Wires pass through the middle of a robot's wrist joint, where the motor's rotor spins at 3,000 rpm around them. Design the tube that shields them. It also carries the sensor ring that reads the joint's angle.

Count along the axis from the tube's seat in the output flange. The flange holds it by glue in a 10.04 mm bore, 4.5 mm deep. A bearing with a 10 mm bore steadies it from 75 to 79, and tube and flange must draw out through that bearing together for service. The sensor ring, bore 10.04, is clamped from 94 to 99 by an M2 set screw at 97. In between, the gear's bore is 14 mm and the rotor shaft's is 12.

Inside go two 1.6 mm wires and one of 2 mm, in a silicone sleeve 0.4 mm thick. Six tubes a year.

A straight tube, 99 mm long, reaches from the flange's seat to the far face of the sensor ring. One outside diameter has to suit all three neighbours. At 9.98 mm it slides through the 10 mm bearing as long as its surface is free of burrs, and it leaves 0.06 mm in the flange for glue.

The bore is 8 mm. With the sleeve in place 7.2 mm remain, which holds the three wires loosely enough to twist as the joint turns. The wall is then 1 mm. The set screw's point raises a burr, and the bearing leaves only 0.02 mm for it to pass, so a plain tube could jam there when it is drawn out. A groove round the tube, 2 mm wide and 0.1 mm deep, with its middle 97 mm from the flange's seat, takes the screw's point and keeps the burr below the sliding surface. It leaves 0.89 mm of wall, with the full wall on both sides, enough for the screw to bear on.

Drawn 6061-T6 tube of 10 x 1 mm is close to size but not round enough for a bearing, and leaves only 0.02 mm to skim off. I turn down 12 x 2 mm tube instead, in light passes with the free end on a centre, because a thin tube would bend away from the tool. It gets no coating, which would alter the sliding fit.

CAD program (build123d, mm):

```python
"""Small cable tube. z = 0 is its end in the sensor ring; its seat in the flange is at z = 99."""

from types import SimpleNamespace as Sizes
from build123d import *

SEAM = 1
BOARD_T = 1.6
STAR_T = 1.5
OUTPUT_RING_T = 5
OUTPUT_RING_GAP = 1.4
THRUST_T = 1
FRICTION_T = 0.5
PRESSURE_T = 0.8
SHIM_T = 0.3
HUB_L = 5
FIT = 0.04
LARGE = Sizes(
    name="Large", rated=130, peak=157, d=120, end=61, branch_d=116, branch=76, rim=44, cap=68, cap_d=108, band=12.5, radial=6.5, step_d=113, socket=104, socket_depth=12, screw=4,
    gear_d=115, gear_flange=9, gear_pcd=102, gear_n=12, body_d=90, body=27.5, gear_out=21, gear_l=55.5, bore=29, shaft_d=35,
    out_d=76, out_pcd=57, in_d=42, in_pcd=35.5, gear_screw=16, out_screw=12, radial_screw=12, pin=12, pin_depth=8,
    stator_d=85, stack=23, winding=5.5, gap_d=63, rotor_bore=51, winding_d=82, stack_past=-1, rotor_screw=50, rear=-23,
    bearing=(50, 62, 6), preload=(56, 61.6, 0.5, 1), thrust=25, tube_bearing=(20, 27, 4), tube_wall=1.5, room_d=110, plate_d=100, post_r=46, post=15,
    star_d=78, star_root=60, wave=(46, 58, 0.6, 1.4), squeeze=150, hub_flats=43.5, motor_ring=(44, 56), output_ring=45, head_r=18.4, way=(49.5, 28, 14, -44), shift=0,
    coil=(14, 16, 28), coil_watts=(12, 1), brake_pin=(5, 20), brake_r=37, brake_angle=180, brake_ears=16,
    amps=21, wire=2.5, bus=2.5, phase_wire=2.8, lead_r=45, lead_hole=7.5, lead_angle=257, edge_r=52.7, loop=19,
    plug=23, plug_in=10, plug_z=2.6, phase_z=4.1, power_pitch=5, phase_pitch=6.2, notch=5.5, bus_ports=((38, -6), (10, 43)), brake_port=(38, 212),
    branch_port=((48, 12.5), -35), tube_port=((-27.5, 17.5), 215), plus_side=-1, motor_port=(50, -45))
SMALL = Sizes(
    name="Small", rated=14, peak=28, d=78, end=50, branch_d=76, branch=49, rim=29.5, cap=52, cap_d=70, band=9.5, radial=4.5, step_d=73, socket=66, socket_depth=10, screw=3,
    gear_d=74, gear_flange=7, gear_pcd=64, gear_n=8, body_d=54, body=26, gear_out=19, gear_l=52.5, bore=14, shaft_d=18,
    out_d=45, out_pcd=34, in_d=27, in_pcd=20.5, gear_screw=12, out_screw=10, radial_screw=10, pin=8, pin_depth=5,
    stator_d=50, stack=14, winding=3.5, gap_d=37, rotor_bore=30, winding_d=48, stack_past=2, rotor_screw=35, rear=-17,
    bearing=(25, 32, 4), preload=(27.5, 31.6, 0.25, 1), thrust=12, tube_bearing=(10, 15, 4), tube_wall=1, room_d=71, plate_d=66, post_r=29.5, post=10,
    star_d=51.5, star_root=36, wave=(29, 34.6, 0.3, 1.4), squeeze=30, hub_flats=27, motor_ring=(27, 35), output_ring=30, head_r=11.2, way=(32.5, 22, 8, -28), shift=0,
    coil=(11, 12, 20), coil_watts=(8, 0.6), brake_pin=(4, 14), brake_r=24.7, brake_angle=58, brake_ears=20,
    amps=4, wire=1.6, bus=2, phase_wire=1.2, lead_r=29, lead_hole=4.5, lead_angle=145, edge_r=34.2, loop=14,
    plug=8, plug_in=0, plug_z=1, phase_z=1, power_pitch=2, phase_pitch=2, notch=4.2, bus_ports=((21, -7), (2, -21)), brake_port=(23, 208),
    branch_port=((31.8, 10), 0), tube_port=((0, 17.2), 270), plus_side=1, motor_port=(32.2, 0))
PLATE_FLANGE = 3
PLATE_BOSS = 1
PLATE_LIP = 1
LOWER_POST = 12
SCREW_Z, SCREW_GROOVE = 2, (2, 0.1)  # the sensor ring's set screw; width and depth of the groove for its point
for j in (LARGE, SMALL):
    j.out = j.end + SEAM  # the gear's output face
    j.seat = j.out - j.gear_out
    j.input = j.out + 1 - j.gear_l
    j.stack_top = j.input + j.stack_past
    j.collar = max(j.input + 2.5, j.stack_top + 1.5)  # the rotor shaft's end at the gear
    j.lip = j.rear - j.bearing[2] - j.preload[3]  # the preload washer's seat in the end plate
    j.shelf = j.lip - PLATE_LIP + PLATE_BOSS + PLATE_FLANGE  # the end plate's seat
    j.tail = j.lip - PLATE_LIP - 0.5  # the rotor shaft's end
    j.star = j.tail - THRUST_T - FRICTION_T - STAR_T  # the brake ring's far face
    j.pressure = j.star - FRICTION_T - PRESSURE_T  # the pressure plate's far face
    j.spring = j.pressure - j.wave[3] - SHIM_T  # the hub's flange
    j.hub = j.tail - THRUST_T - HUB_L  # the seat of the rotor's screws
    j.board = j.shelf - PLATE_FLANGE - LOWER_POST
    j.tube_end = j.board - BOARD_T - OUTPUT_RING_GAP - OUTPUT_RING_T
    j.boss = j.board - BOARD_T - j.post  # the cap's screw bosses
UP = (Align.CENTER, Align.CENTER, Align.MIN)


def make_ring(bore, d, height):
    with BuildPart() as ring:
        Cylinder(d / 2, height, align=UP)
        Hole(bore / 2)
    return ring.part


def cable_tube_length(j):
    return j.out + j.socket_depth - 4 - j.tube_end


def make_cable_tube(j):
    """The groove keeps the set screw's burr below the surface that slides through the bearing"""
    d, (width, depth) = j.tube_bearing[0] - FIT / 2, SCREW_GROOVE
    with BuildPart() as tube:
        add(make_ring(j.tube_bearing[0] - 2 * j.tube_wall, d, cable_tube_length(j)))
        with Locations((0, 0, SCREW_Z - width / 2)):
            add(make_ring(d - 2 * depth, d + 1, width), mode=Mode.SUBTRACT)
    return tube.part


j = SMALL

result = make_cable_tube(j)
```
